A robot arm stands on a square pedestal that also houses its controls. This part is one of the two uprights beside the door.

- It stands on a foot plate and carries the top plate, 773 mm higher.
- The pedestal is 550 mm wide outside. Cross rails 470 mm long and 40 mm high fit between the uprights, at 93 to 133 mm and 733 to 773 mm above the foot plate, and hold both ends against tilting.
- Two stiffening plates from the foot meet its outer faces, and the frame on which the door closes meets an inner one.
- At the arm's peak torque its top is pushed sideways with 850 N along the pedestal's diagonal, either way. It also carries up to 2.5 kN along its length.
- Indoors, dusty, knocked by trucks.
- 600 a year.

The rails and the outside width leave 40 mm, and neighbours meet the post on every side. A square tube gives each of them a flat face to be welded to, and as a closed section it also resists twist. I take S235, 40 × 40 × 4 mm, sawn square to 773 mm.

Sideways load decides the wall. Between the rails 600 mm of post is free, held at both ends, so 850 N along the diagonal is 600 N on each axis and bends it with 600 × 300 = 180 N m. With I = 116,000 mm⁴ the two together give about 57 MPa at the corner, against a yield of 235. The top moves 0.6 mm. The axial load adds under 5 MPa.

Nothing is screwed to this post, so it has no holes. Sawing is the only step before welding.

CAD program (CadQuery, mm):

```python
"""Front post."""

import cadquery as cq

PEDESTAL_HEIGHT = 800
TUBE = 40
TUBE_WALL = 4
TUBE_CORNER = 6
TOP_PLATE = 15
FOOT_PLATE = 12
POST_LENGTH = PEDESTAL_HEIGHT - TOP_PLATE - FOOT_PLATE


def tube_of(length):
    """Along z, about its middle."""
    bore = TUBE - 2 * TUBE_WALL
    outside = cq.Workplane("XY").box(TUBE, TUBE, length).edges("|Z").fillet(TUBE_CORNER)
    inside = cq.Workplane("XY").box(bore, bore, length).edges("|Z").fillet(TUBE_CORNER - TUBE_WALL)
    return outside.cut(inside)


post = tube_of(POST_LENGTH)

result = post
```
